- Joins a ball nut to the carriage plate of a vertical lift.
- Datum: the screw's axis, at the upper face of the nut's flange.
- Nut: body 36 mm across and 41 mm long above the flange. The flange has four 6.6 mm holes on a 47 mm circle, at 45° to the carriage.
- The carriage plate's flat back face lies 23 mm in front of the axis.
- Room: the nut runs in a recess 72 mm wide, whose floor is 29 mm behind the axis.
- Thrust: 900 N steady and 2,200 N at peak, up or down. The weight always acts downwards.
- Greasy, indoors, closed in.
- One a robot, 50 robots a year.

I put the bracket on top of the flange, so that the weight presses it onto the nut. The four M6 screws from below take load only when the nut pulls the carriage down.

It is a plain block of 6061-T6, 66 x 47 x 40 mm, milled from two sides, drilled and anodised. The 36 mm bore takes the nut's body. It leaves 15 mm at the sides, 6 mm behind and 5 mm towards the carriage. In the recess the block has 3 mm beside it and 5 mm behind.

Four M5 threads in the front face take the carriage plate. They sit at x ±22, because there they pass beside the bore, and at heights of 20 and 33 mm, above the ends of the M6 holes. At about 4.5 kN of preload each, friction carries 4 x 4.5 x 0.15 = 2.7 kN, more than the 2.2 kN peak. That holds only for clean, dry faces. With grease between them friction falls to about 0.1 and carries 4 x 4.5 x 0.1 = 1.8 kN, too little at peak, so the front face and the carriage plate must be degreased before they are screwed together.

CAD program (build123d, mm):

```python
"""Nut bracket. About the screw's axis; the nut's flange seats on z = 0."""

import math
from build123d import *

PITCH = {2: 0.4, 2.5: 0.45, 3: 0.5, 4: 0.7, 5: 0.8, 6: 1, 8: 1.25, 10: 1.5, 12: 1.75}
DOWN = (Align.CENTER, Align.CENTER, Align.MAX)
CUT = Mode.SUBTRACT


def facing(way, at=0.0):
    """The frame on the plane x, y or z = at, looking along way ("+x" ... "-z")."""
    axis = Vector(*[float(way[1] == a) for a in "xyz"])
    return Location(Plane(axis * at, (0, 1, 0) if way[1] == "x" else (1, 0, 0), axis * (1 if way[0] == "+" else -1)))


def spots(way, at, points):
    """Frames that look along way, at points given by the two other coordinates in the order x, y, z."""
    k = "xyz".index(way[1])
    return [Pos(*p[:k], at, *p[k:]) * facing(way) for p in points]


def polar(radius, angle):
    return radius * math.cos(math.radians(angle)), radius * math.sin(math.radians(angle))


def grid(us, vs):
    return [(u, v) for u in us for v in vs]


def both(value):
    return -value, value


def across(axis, at):
    """The sketch plane at x, y or z = at. Its coordinates are the two others, in the order x, y, z."""
    return {"x": Plane.YZ.offset(at), "y": Plane.XZ.offset(-at), "z": Plane.XY.offset(at)}[axis]


def outline(axis, at, points, radius=0.0):
    """A polygon on that plane; a point's third number is its own corner radius."""
    with BuildSketch(across(axis, at)) as shape:
        with BuildLine():
            Polyline(*[p[:2] for p in points], close=True)
        make_face()
        for p in points:
            if r := p[2] if len(p) > 2 else radius:
                fillet(shape.vertices().sort_by_distance((*p[:2], 0))[0], r)
    return shape.sketch


def oblong(axis, at, u, v, radius=0.0):
    return outline(axis, at, [(u[0], v[0]), (u[1], v[0]), (u[1], v[1]), (u[0], v[1])], radius)


def pad(sketch, axis, length, mode=Mode.ADD):
    extrude(sketch, length, dir=[float(axis == a) for a in "xyz"], mode=mode)


def holes(frames, d, depth):
    with Locations(*frames):
        Cylinder(d / 2, depth, align=DOWN, mode=CUT)


def tapped(frames, thread, engaged):
    """Blind threads, drilled four pitches past the screw's tip."""
    holes(frames, thread, engaged + 4 * PITCH[thread])


SPINE_Y = (132, 162)
BLOCK_H = 30
CARRIAGE_Y = SPINE_Y[0] - BLOCK_H
SCREW_Y = 125
NUT_BRACKET_H = 40
NUT_PCD = 47
NUT_SCREWS = [Pos(*polar(NUT_PCD / 2, a)) * facing("-z") for a in (45, 135, 225, 315)]
NUT_BRACKET_SCREWS = grid(both(22), (20, 33))

face = CARRIAGE_Y - SCREW_Y
with BuildPart() as bracket:
    pad(oblong("z", 0, both(33), (face, 24), 3), "z", NUT_BRACKET_H)
    holes([Pos(0, 0, NUT_BRACKET_H)], 36, NUT_BRACKET_H)
    tapped(NUT_SCREWS, 6, 10)
    tapped(spots("-y", face, NUT_BRACKET_SCREWS), 5, 9)

result = bracket.part
```
